480 a year, four to a robot: a closure for the sawn end of a slotted aluminium profile that fences a conveyor deck.

The profile is 40 x 40 mm with 3 mm corner radii. In the middle of its end is an M8 thread, 22 mm deep. The end faces the way that totes enter and people walk past. It has open slots and sharp saw edges, which must disappear.

A 50 kg tote arriving askew at 0.4 m/s may strike the closure, and hands will brush over it. Nothing may stand out for sleeves or straps to catch on. It must come off with a hex key, because fittings slide into the slots from this end. Indoors, dry, next to anodised aluminium.

The cap is a square plate with the profile's own outline, 40 x 40 mm with 3 mm corners, so no edge of the saw cut is left open and none of the cap overhangs.

One countersunk M8 screw in the middle holds it with its head flush. That head is 5 mm deep, which settles the thickness: 8 mm of plate leaves 3 mm of metal under it when a tote strikes. With a 25 mm screw, 17 mm go into the profile's thread.

The plate is 6061-T6 aluminium, laser-cut, with a 9 mm hole countersunk to 18. Tumbling takes the edge off all round, which a hand will notice, and anodising matches the profile beside it. A pressed-in plastic plug would be lighter, but a blow from a tote could knock it out.

The part in CadQuery (millimetres):

```python
"""Guide cap."""

import cadquery as cq

PROFILE = 40
CAP_T = 8
CLEAR = {3: 3.4, 4: 4.5, 5: 5.5, 6: 6.6, 8: 9, 10: 11}

result = (
    cq.Workplane("XY")
    .box(PROFILE, PROFILE, CAP_T, centered=(True, True, False))
    .edges("|Z")
    .fillet(3)
    .faces(">Z")
    .workplane(origin=(0, 0, CAP_T))
    .cskHole(CLEAR[8], 18, 90)
)
```
